Design the lever that a snail cam lifts against a spiral spring, to cock a toy's throwing arm. When it drops off the cam's step, the spring drives it back and throws.

Datum: its pivot, a 4 mm pin between two ribs 12 mm apart; widths count from the left rib.
- Camshaft: 26.5 mm in front, 7 mm below. The cam fills 0.3 to 4.8 mm and grows from 6.8 to 15.9 mm radius. At rest you must clear it by about 1 mm.
- Pushrod: from 7.7 to 11.7 mm. Drive it up and down at a point 25.5 mm in front and 13 mm above, through 6.8 mm.
- Spring: 0.6 × 5 mm strip, from 5.9 to 10.9 mm. Its inner tab lies level, 2.4 mm below the pivot and 2.4 to 4.6 mm behind it.

Spring torque reaches 51 N mm. 100 a year.

A straight lever from pivot to cam top would run through the cam, which reaches 15.9 mm in the same plane. This one arches over it at 16.9 mm radius and hangs a finger on it from above. The finger's nose has 0.8 mm radius and rests 1.2 mm clear.

The plate is 4 mm thick and at least 6.6 mm deep over the cam, so 51 N mm gives under 2 MPa. An 11 mm hub, 11.4 mm long, fills the space between the ribs and keeps the lever square on its pin. A slit 0.8 mm wide, cut from the hub's end, takes the spring's tab.

A 3.5 mm stud drives the pushrod. At 2.5 N and 5.4 mm from the plate it sees 13.5 / 4.2 = 3.2 MPa, which printed layers can bear. That allows solid PLA printed flat, with hub and stud standing up and no support.

The part in CadQuery (millimetres):

```python
"""Lever. Origin on its pivot, in the plate's left face, 0.3 mm from the left rib; y runs to the rear, z up. It arches over the cam and hangs a finger on it."""

from math import asin, atan2, cos, degrees, dist, radians, sin
import cadquery as cq

play = 0.3  # at each end of the hub, and on the diameter of the pin's bore
glue = 0.1  # from the inner end of the spring's tab to the end of its slit
lead_in = 0.4
rib_t = 3
rib_a = -32
rib_b = -17
shaft_y = -4.5
shaft_z = 32
cam_r = 6.8
cam_t = 4.5
cam_gap = 1.2
lever_y = 22
lever_z = 39
lever_t = 4
lever_hub_d = 11
lever_pin_d = 4
nose_r, stud_y, stud_z = 0.8, -3.5, 52
spring_b = 5
spring_r = 7
spring_bend = 2.4
spring_tab = 2.2
slit_w = 0.8
stud_d = 3.5
swing = 40
full_swing = 46
tail_r = 10
lever_x = rib_a + rib_t + play
spring_x = (lever_x + cam_t + rib_b) / 2


def polar(r, angle, centre=(0, 0)):
    return centre[0] + r * cos(radians(angle)), centre[1] + r * sin(radians(angle))


def turned(point, angle, centre=(0, 0)):
    """The point after a clockwise turn about the centre."""
    return polar(dist(point, centre), bearing(centre, point) - angle, centre)


def bearing(start, end):
    return degrees(atan2(end[1] - start[1], end[0] - start[0]))


def moved(points, origin):
    return [(a - origin[0], b - origin[1]) for a, b in points]


shaft_at, lever_at = (shaft_y, shaft_z), (lever_y, lever_z)
rod_stroke = 2 * tail_r * sin(radians(swing / 2))
full_stroke = rod_stroke / 2 + tail_r * sin(radians(full_swing - swing / 2))
stud_at, nose_at = (stud_y, stud_z), (shaft_y - nose_r, shaft_z + cam_r + cam_gap + nose_r)
stud_r = dist(stud_at, lever_at)
lever_swing, full_lever = [degrees(asin((stud_z + lift - lever_z) / stud_r) - asin((stud_z - lever_z) / stud_r)) for lift in (rod_stroke, full_stroke)]
cam_top_r = dist(turned(nose_at, lever_swing, lever_at), shaft_at) - nose_r

plate = (
    cq.Workplane("YZ")
    .polyline(moved([(shaft_y, shaft_z + 10), (shaft_y, stud_z + 3.5), (stud_y + 6, stud_z + 3), (lever_y + 3, lever_z + 4.5), (lever_y, lever_z - 5), (lever_y - 12, lever_z - 2)], lever_at))
    .close()
    .extrude(lever_t)
    .cut(cq.Workplane("YZ").pushPoints(moved([shaft_at], lever_at)).circle(cam_top_r + 1).extrude(lever_t))
)
finger = (
    cq.Workplane("YZ")
    .polyline(moved([(shaft_y, nose_at[1]), (shaft_y, stud_z + 3.5), (shaft_y - 2, stud_z + 3.5), (shaft_y - 3.6, stud_z + 1.5), (shaft_y - 3.6, stud_z - 4), polar(nose_r, 195, nose_at)], lever_at))
    .close()
    .extrude(lever_t)
)
nose = cq.Workplane("YZ").pushPoints(moved([nose_at], lever_at)).circle(nose_r).extrude(lever_t)

hub_l = rib_b - play - lever_x
hub = cq.Workplane("YZ").circle(lever_hub_d / 2).extrude(hub_l)
bore = cq.Workplane("YZ").circle((lever_pin_d + play) / 2).extrude(hub_l)
# Slit for the spring's inner end
slit = (
    cq.Workplane("YZ")
    .workplane(offset=hub_l)
    .moveTo(spring_r - spring_bend - spring_tab - glue + spring_r / 2, -spring_bend)
    .rect(spring_r, slit_w)
    .extrude(spring_x - spring_b / 2 - lever_x - hub_l)
)
stud = (
    cq.Workplane("YZ")
    .pushPoints(moved([stud_at], lever_at))
    .circle(stud_d / 2)
    .extrude(hub_l)
    .faces(">X")
    .chamfer(lead_in)
)

result = plate.union(finger).union(nose).union(hub).cut(bore).cut(slit).union(stud)
```
